Close the top of a robot forearm, a welded steel box 82 deep. Datum is the wrist axis; the elbow axis lies at x = -1060.

The side walls stand 118.5 apart at x = -72 and 125 at the elbow, where a tube of Ø168 stands on the axis. The lid is welded to all three and is part of the beam: a sheet at the wrist bends the root with 1.9 kN m, top side in tension.

It has to take:
- a conduit grommet for a Ø36 hole at (-892, 0)
- a conduit fitting M32 x 1.5 at (-108, 24)
- a stop block, 50 long and 25 wide, welded on top at (-943, 0)
- a beacon at (-170, 0), with three M4 screws on Ø76, one toward the elbow, and a grommet for a Ø22 hole

The wrist's motor and its Ø116 adapter are lifted out upward. Hands touch the top. 120 a year.

As the tension side of the beam, this lid needs section more than it needs to be a cover. I use S235, 5 mm thick, laser-cut to fill the space between the walls with 0.05 mm a side for the weld.

The worst place is the conduit hole, where the bending is about 1.7 kN m. Taken over the 77 mm between lid and floor, with no help from the walls, that pulls with 22 kN on (125 - 36) × 5 = 445 mm², or 50 MPa.

At the elbow the edge is a hollow arc round the tube. At the wrist it ends square, 72 mm short of the axis, so the Ø116 adapter comes out with 14 mm to spare.

The M4 holes and the M32 x 1.5 hole are tapped in the sheet. The upper outline is broken 0.5 mm; the underside looks into the box and stays as cut.

CAD program (FreeCAD, mm):

```python
"""Forearm lid."""

import math
import FreeCAD as App
import Part
from FreeCAD import Vector


def sin(angle):
    return math.sin(math.radians(angle))


def cos(angle):
    return math.cos(math.radians(angle))


def polar(r, angle, about=(0, 0)):
    return (about[0] + r * cos(angle), about[1] + r * sin(angle))


def bolt_circle(d, count, start=0, about=(0, 0)):
    return [polar(d / 2, start + k * 360 / count, about) for k in range(count)]


FOREARM = 1060
SEAM = 0.05
EDGE_BREAK = 0.5  # on the cut edges that lie open to the hand
CONDUIT_HOLE = 36
CONDUIT_THREAD = 32
GROMMET_HOLE = 22  # passes the beacon's lead; the slit grommet goes round it afterwards
ARM_R = 63
ARM_TAPER = 0.2
ARM_WALL = 4
ARM_T = 5
ARM_ROOT = 56.2
HUB_D = 168
ARM_OPEN = 72
ARM_CONDUIT, WRIST_CONDUIT, BEACON_AT = (168 - FOREARM, 0), (-108, 24), (-170, 0)
BEACON_HOLES = bolt_circle(76, 3, 60)


def holes(part, points, d):
    """Holes right through the lid."""
    return part.cut([Part.makeCylinder(d / 2, ARM_T + 2, Vector(x, y, -1)) for x, y in points])


def break_edges(part, size=EDGE_BREAK):
    """Chamfers the cut edges of a plate on its highest face; a side that looks into a weldment has none."""
    top = max(part.Faces, key=lambda f: f.CenterOfMass.z)
    return part.makeChamfer(size, top.Edges)


def side_point(r, taper, back):
    """A point on the +y flank of a link with a round tip of radius r about the origin, back from where the flank leaves the tip."""
    return Vector(r * sin(taper) - back * cos(taper), r * cos(taper) + back * sin(taper), 0)


def flank_length(r, taper, x):
    """How far the flank runs from the tip back to x."""
    return (r * sin(taper) - x) / cos(taper)


def flip(point):
    return Vector(point.x, -point.y, 0)


ARM_INSIDE = ARM_R - ARM_WALL - SEAM


def forearm_plan(short):
    """Between the walls, from the hub to that far short of the wrist axis."""
    back = ARM_ROOT + 4
    hub_r = HUB_D / 2 + SEAM
    front = side_point(ARM_INSIDE, ARM_TAPER, flank_length(ARM_INSIDE, ARM_TAPER, -short))
    root = side_point(ARM_INSIDE, ARM_TAPER, flank_length(ARM_INSIDE, ARM_TAPER, back - FOREARM))
    hub = Vector(back - FOREARM, math.sqrt(hub_r**2 - back**2), 0)
    return Part.Face(Part.Wire([
        Part.LineSegment(front, root).toShape(),
        Part.LineSegment(root, hub).toShape(),
        Part.Arc(hub, Vector(hub_r - FOREARM, 0, 0), flip(hub)).toShape(),
        Part.LineSegment(flip(hub), flip(root)).toShape(),
        Part.LineSegment(flip(root), flip(front)).toShape(),
        Part.LineSegment(flip(front), front).toShape(),
    ]))


BEACON_SCREWS = [(BEACON_AT[0] + x, BEACON_AT[1] + y) for x, y in BEACON_HOLES]

p = forearm_plan(ARM_OPEN).extrude(Vector(0, 0, ARM_T))
p = break_edges(p)
p = holes(p, [ARM_CONDUIT], CONDUIT_HOLE)
p = holes(p, [WRIST_CONDUIT], CONDUIT_THREAD)
p = holes(p, [BEACON_AT], GROMMET_HOLE)
p = holes(p, BEACON_SCREWS, 4)

result = p
Part.show(result)
```
